A barbecue's hot firebox hangs inside a powder-coated housing, on one rail at each side. Both rails should be the same piece, so that's 80,000 a year.

Take the datum at the underside of the firebox's rim, midway along the rail, on the housing wall's inner face. The rim is flat from 1 to 15 mm inboard, and the rail is welded under it. The firebox's own wall is 17 mm inboard just below the rim. Two M6 screws come through the housing from outside, 170 mm either side of the middle and 44 mm down. No hand or spanner reaches the inside. Near the rail's rear end, 201 mm from the middle and 40 mm down, a rivet nut in the housing wall reaches 13 mm inboard with a 9 mm barrel.

Each rail carries up to 300 N. The firebox runs at about 250 °C, so leave at least 4 mm of air between rail and housing, except at the screws. Rail and firebox get their finish together, after welding.

With no access from inside, the threads must be on the rail before it goes in, and they must stand enamelling at red heat. So the rail takes two M6 weld nuts, with their threads plugged for the enamel. The nuts sit on its outer face and are 5 mm high, so they also serve as the spacers that hold the hot steel off the coated wall.

The rail is an angle of 1 mm DC01, blanked and pierced in one stroke and folded. A 10 mm flange lies under the rim for the weld. The web drops 58 mm, which leaves 14 mm below the screws' centres, and the 380 mm length leaves 20 mm beyond them. The rivet nut at the rear sets that length: its barrel begins at 201 − 4.5 = 196.5 mm from the middle and the rail ends at 190 mm, so there is 6.5 mm of air. With 25 mm beyond each screw there would be only 1.5 mm, where 4 mm is needed.

The holes are 8 mm, to centre the weld nuts' collars. The collars reach 0.6 mm into the sheet, so at 150 N a screw, bearing there is 150 ÷ (8 × 0.6) = 31 MPa, still little for this steel. Both holes are the same distance from the middle, so one piece turned round fits either side.

The part in CadQuery (millimetres):

```python
"""Firebox rail. The origin is on the web's outer face, 5 mm inboard of the brief's datum; +X points to the housing wall, +Z up."""

import cadquery as cq

FIRE_T = 1
BEND_R = 1
WELD_HOLE = 8
TOP = 924
RAIL_YS = (-150, 190)
RAIL_Z = 880

middle = sum(RAIL_YS) / 2
length = RAIL_YS[1] - RAIL_YS[0] + 2 * 20  # ends 6.5 mm short of the housing's rivet nut
bottom = RAIL_Z - TOP - 14
bend = BEND_R + FIRE_T

rail = (
    cq.Workplane("XZ")
    .moveTo(-10, 0)
    .lineTo(-bend, 0)
    .tangentArcPoint((0, -bend), relative=False)
    .lineTo(0, bottom)
    .lineTo(-FIRE_T, bottom)
    .lineTo(-FIRE_T, -bend)
    .tangentArcPoint((-bend, -FIRE_T), relative=False)
    .lineTo(-10, -FIRE_T)
    .close()
    .extrude(length / 2, both=True)
)

weld_holes = (
    cq.Workplane("YZ")
    .pushPoints([(y - middle, RAIL_Z - TOP) for y in RAIL_YS])
    .circle(WELD_HOLE / 2)
    .extrude(2, both=True)
)

result = rail.cut(weld_holes)
```
